The robot's battery drawer slides out at the rear on two guides, one at each side. Please design the guide; one drawing should serve both sides.

Datum: the robot's centreline and the front cross member's middle. Cross members with crosswise M6 slots lie at 0, 371.5 and 488.5 rearward. Spacers, 14 across and 45 long, stand under them, and the guide's top is at their lower end. The drawer's plastic runner is 175 long and fills 82.5 to 92.5 from the centreline; its slot is 8.5 high and open outward from 85.5. Shut, the runner's front end must come to rest 7 behind the datum.

Castor plates come in to 114 from the centreline, castor wheels can swing in beneath the guide, up to 17 below its top, and the rear panel stands at 554. The drawer weighs 90 N in all. Road dirt and spray; ten a year.

A straight bar is enough: stock flat of 6061-T6, 25 x 8, sawn to 550 and anodised, so that the plastic runner slides on it dry. Its 8 mm leaves 0.5 of play in the runner's slot, and 9 above the castor wheels. The inner edge lies 86 from the centreline, so the runner holds it by 6.5.

On the long span, with half the drawer in its middle, 45 x 371.5 / 4 = 4.2 N m, or 16 MPa, and the bar sags by about 0.6 mm. The worst place is the rear screw's hole, if the drawer is left hanging just before its runners leave the guides. The bar reaches 51.5 past that screw, and the drawer's centre of mass lies about 105 behind the runner's front end: 45 x (51.5 + 105) = 7.0 N m, or 36 MPa on the 18.4 x 8 that the hole leaves. The alloy yields at about 240.

Three 6.6 holes take the hanging screws. The rear two lie 103 out, where the spacers clear the runner by 3.5. The front one lies 93 out, so its spacer stands in the runner's way and is the drawer's stop, with no extra piece.

The bar has no top or bottom, so turned over it serves the other side.

The model, in OpenSCAD:

```openscad
// Drawer guide. The left one; the right one is the same bar turned over.
//
// x runs outward from the bar's middle, 98.5 from the robot's centreline; y runs rearward from 35 ahead of the front cross member's middle; z = 0 is half the thickness.

$fn = 96;
eps = 0.01;

PROFILE = 30;
HALF = PROFILE / 2;
RAIL_FRONT = 20;
AXLE_Y = 90;
WHEELBASE = 375;
ROCKER_BAY = 87;  // the bay lies between the two rear cross members
ROCKER_Y = AXLE_Y + WHEELBASE;
MEMBER_YS = [RAIL_FRONT + HALF, ROCKER_Y - ROCKER_BAY / 2 - HALF, ROCKER_Y + ROCKER_BAY / 2 + HALF];
CLEAR_M6 = 6.6;  // ISO 273 clearance hole
GUIDE_IN = 86;
GUIDE_W = 25;
GUIDE_T = 8;
GUIDE_YS = [25, 575];
HANGER_XS = [93, 103, 103];
GUIDE_X = GUIDE_IN + GUIDE_W / 2;
GUIDE_HOLES = [for (i = [0 : len(MEMBER_YS) - 1]) [HANGER_XS[i] - GUIDE_X, MEMBER_YS[i]]];

module guide() {
    difference() {
        translate([-GUIDE_W / 2, GUIDE_YS[0], -GUIDE_T / 2])
            cube([GUIDE_W, GUIDE_YS[1] - GUIDE_YS[0], GUIDE_T]);
        for (p = GUIDE_HOLES)
            translate([p[0], p[1], 0])
                cylinder(h = GUIDE_T + 2 * eps, d = CLEAR_M6, center = true);
    }
}

guide();
```
